We need the piece that hangs a gripper's spline shaft under a robot's tool flange. Measure down from the flange's face, on its axis.

Four hardened sleeves, 12 across, end at 15 and are what you seat on. M6 screws run up through them on a 40 circle at 45°, tightened to 12 N m from below. On the x axis, 20 out, a 6 mm locating pin also ends at 15; it has only a light press fit above you and must be kept from creeping out. The spline shaft has a 16 mm journal for a press fit, from 26 up to 15.3, under which it steps to 20. Above the journal, a 10 mm tip runs on up to 10 and centres you both in the part above. A 4 × 50 spring pin is to secure it crosswise. A spring seat, 22.5 across, butts against your underside round the shaft.

A hard swing of the work pulls sideways with 335 N at 174. Room: 60 across. Indoors, 400 a year.

A thick disc does all of this. It is 54 across and runs from 15 to 26, with a 16 mm bore for the shaft's journal. Its flat top meets the four sleeves and, at the same level, keeps the locating pin in.

The screw heads are sunk 6 mm, so the underside is flush, and 5 mm of metal remains under them. The cross pin runs along x at 20.5, halfway up. As the screws stand at 45°, it passes 6.6 mm from their counterbores. The thinnest spot is 1.5 mm, between counterbore and rim.

The swing gives 335 × 0.159 = 53 N m at the top face. Over screw pairs 28 apart, that is 0.9 kN a screw, against about 10 kN of preload.

I turn it from 303, which cuts well and needs no coating that a press fit would scrape off. The pin hole is drilled in a jig.

The part in build123d (millimetres):

```python
"""Gripper stem."""

import math
from typing import NamedTuple
from build123d import *

LEAD_IN = 0.5
PITCH = {3: 0.5, 4: 0.7, 5: 0.8, 6: 1, 8: 1.25, 10: 1.5, 12: 1.75}
CLEAR = {3: 3.4, 4: 4.5, 5: 5.5, 6: 6.6, 8: 9}
X = Vector(1, 0, 0)
Z = Vector(0, 0, 1)


def facing(way, x=0, y=0, z=0):
    """The plane through a point that looks along way; on a wall, its own y is up."""
    return Plane((x, y, z), X if way.Z else Z.cross(way), way)


def polar(r, angle):
    return r * math.cos(math.radians(angle)), r * math.sin(math.radians(angle))


def ring(pcd, count, start=0):
    return [polar(pcd / 2, start + 360 * k / count) for k in range(count)]


def disc(d):
    with BuildSketch() as sketch:
        Circle(d / 2)
    return sketch.sketch


def half_section(profile, edge=LEAD_IN):
    """The sketch of a turned piece from its corners (diameter, z), or (diameter, z, radius) if rounded. Square outer corners get a lead-in."""
    points = [Vector(p[0] / 2, p[1]) for p in profile]
    sense = sum(a.cross(b).Z for a, b in zip(points, points[1:] + points[:1]))
    with BuildSketch(Plane.XZ) as sketch:
        Polygon(*(points if sense > 0 else points[::-1]), align=None)
        for k, point in enumerate(points):
            before, after = point - points[k - 1], points[(k + 1) % len(points)] - point
            corner = sketch.vertices().sort_by_distance(point)[0]
            if len(profile[k]) > 2:
                fillet(corner, profile[k][2])
            elif edge and point.X and before.cross(after).Z * sense > 0 and abs(before.dot(after)) < 1e-6:
                chamfer(corner, min(edge, round(0.3 * min(before.length, after.length), 1)))
    return sketch.sketch


def drum(plane, profile):
    """A round body about the plane's normal."""
    with BuildPart() as body:
        revolve(half_section(profile, 0), Axis.Z)
    return plane * body.part


class Cut(NamedTuple):
    """A machined feature. Its plane lies at the mouth and looks out of the metal."""
    name: str
    kind: str  # face, pocket, contour, bore, seat, back, drill, ream or tap
    plane: Plane
    size: object  # a diameter, or the sketch of an outline
    depth: float = 0
    spots: tuple = ((0, 0),)
    over: float = 0  # metal over the plane that goes too
    fine: float = 0  # the pitch of a fine thread

    pitch = property(lambda c: c.fine or PITCH[c.size])


def cut_features(cuts):
    """Takes machined features out of the part that is being built."""
    for cut in cuts:
        places = [cut.plane.location * Pos(*spot) for spot in cut.spots]
        d, deep, top = cut.size, -cut.depth, cut.over
        if cut.kind == "contour":  # what lies outside the outline goes
            d = disc(2 * d.bounding_box().diagonal) - d
        if isinstance(d, Sketch):
            extrude([at * Pos(Z=deep) * d.face() for at in places], amount=top - deep, dir=cut.plane.z_dir, mode=Mode.SUBTRACT)
            continue
        wall = [(d, top), (d, deep)]
        if cut.kind == "seat":
            wall = [(d + 2 * LEAD_IN, 0), (d, -LEAD_IN), (d, deep)]
        if cut.kind == "tap":  # the tap drill goes two pitches further
            wall += [(d - cut.pitch, deep), (d - cut.pitch, deep - 2 * cut.pitch)]
        if cut.kind == "ream":  # and the drill before a reamer, a millimetre
            wall += [(d - 0.2, deep), (d - 0.2, deep - 1)]
        tool = drum(Plane.XY, [(0, top), *wall, (0, wall[-1][1])])
        with Locations(*places):
            add(tool, mode=Mode.SUBTRACT)


def sleeve(bore, d, low, high):
    return [(bore, low), (d, low), (d, high), (bore, high)]


def under(z):
    return facing(-Z, z=z)


FLANGE_PCD = 40
TOOL_D = 54
STEM_TOP = -15
STEM_SEAT = -26
BOLT_SEAT = -20
CROSS_PIN_Z = (STEM_TOP + STEM_SEAT) / 2
SPLINE_JOURNAL = 16
CROSS_PIN = 4
STEM = sleeve(SPLINE_JOURNAL, TOOL_D, STEM_SEAT, STEM_TOP)
CROSS_HOLE = Cut("cross pin hole", "drill", facing(X, TOOL_D / 2, 0, CROSS_PIN_Z), CROSS_PIN, TOOL_D)
STEM_CUTS = [Cut("counterbores", "bore", under(STEM_SEAT), 11, BOLT_SEAT - STEM_SEAT, ring(FLANGE_PCD, 4, 45)),
             Cut("tool screws", "drill", under(BOLT_SEAT), CLEAR[6], STEM_TOP - BOLT_SEAT, ring(FLANGE_PCD, 4, 45))]
profile = STEM
cuts = [*STEM_CUTS, CROSS_HOLE]
edge = LEAD_IN

with BuildPart() as piece:
    revolve(half_section(profile, edge), Axis.Z)
    cut_features(cuts)

result = piece.part
```
